- Closes the filler of a petrol lighter; the owner removes it at each refill.
- Datum: floor of the recess in the tank's filler bush.
- The recess is 9.3 mm across and opens at the tank's underside, 2.7 mm below datum. Nothing may stand out there.
- Above datum, an M7 x 0.75 thread runs 3.6 mm; packing lies directly beyond it.
- Seals on a nitrile washer, 6 x 9 x 0.8 mm, squeezed to 0.65 mm on the recess floor. The washer must stay on the screw when it is taken out.
- Turned with a coin up to 1.6 mm thick.
- Petrol inside, pocket outside.
- 200,000 a year.

The head is 9 mm across, to cover the washer, and 1.8 mm high. With the washer squeezed it lies 0.25 mm inside the tank's underside. A 1.8 mm slot takes the coin and is 1.3 mm deep, which leaves 0.5 mm of metal under it.

Below the head is a neck 6.0 mm across and 0.75 mm long. The washer is stretched over the 7 mm thread, drops into this neck and stays there when the screw comes out.

The shank is 4.2 mm long and ends 3.55 mm above the recess floor, just short of the packing. That gives about 4.6 turns of thread. Nothing but the washer limits tightening, so a heavy hand can crush it.

C260 brass stands petrol and heads well. The screw is headed, slotted, thread-rolled and nickel plated. The neck is narrower than the 6.5 mm blank from which the thread is rolled, so the heading die cannot form it; it is turned before the thread is rolled.

The part in OpenSCAD (millimetres):

```openscad
/*
Fuel screw, drawn head up: +Z points out of the tank.

The origin is on the axis at the head's underside, which lies 0.65 mm below the recess floor when the washer is squeezed.
*/

$fn = 96;

EDGE = 0.2;
FUEL_M = 7; // M7 x 0.75
FUEL_PITCH = 0.75;
FUEL_SCREW_L = 4.2;
FUEL_HEAD_D = 9;
FUEL_HEAD_H = 1.8;
DRIVE_W = 1.8; // the coin slot's width
DRIVE_FLOOR = 0.5; // the metal left under it

eps = 0.01;

function relief_d(d, pitch) = d - 1.3 * pitch;

module slotted_disc(d, height) {
    steps = 16;
    difference() {
        rotate_extrude()
            polygon(concat(
                [[0, 0], [d / 2, 0]],
                [for (i = [0 : steps])
                    let (a = 90 * i / steps)
                    [d / 2 - EDGE + EDGE * cos(a), height - EDGE + EDGE * sin(a)]],
                [[0, height]]
            ));
        translate([-d, -DRIVE_W / 2, DRIVE_FLOOR])
            cube([2 * d, DRIVE_W, height]);
    }
}

module relief(d, pitch) {
    translate([0, 0, -pitch - eps])
        cylinder(d = relief_d(d, pitch), h = pitch + 2 * eps);
}

module thread(d, pitch, length) {
    translate([0, 0, -length])
        cylinder(d = d, h = length - pitch);
}

union() {
    slotted_disc(FUEL_HEAD_D, FUEL_HEAD_H);
    relief(FUEL_M, FUEL_PITCH);
    thread(FUEL_M, FUEL_PITCH, FUEL_SCREW_L);
}
```
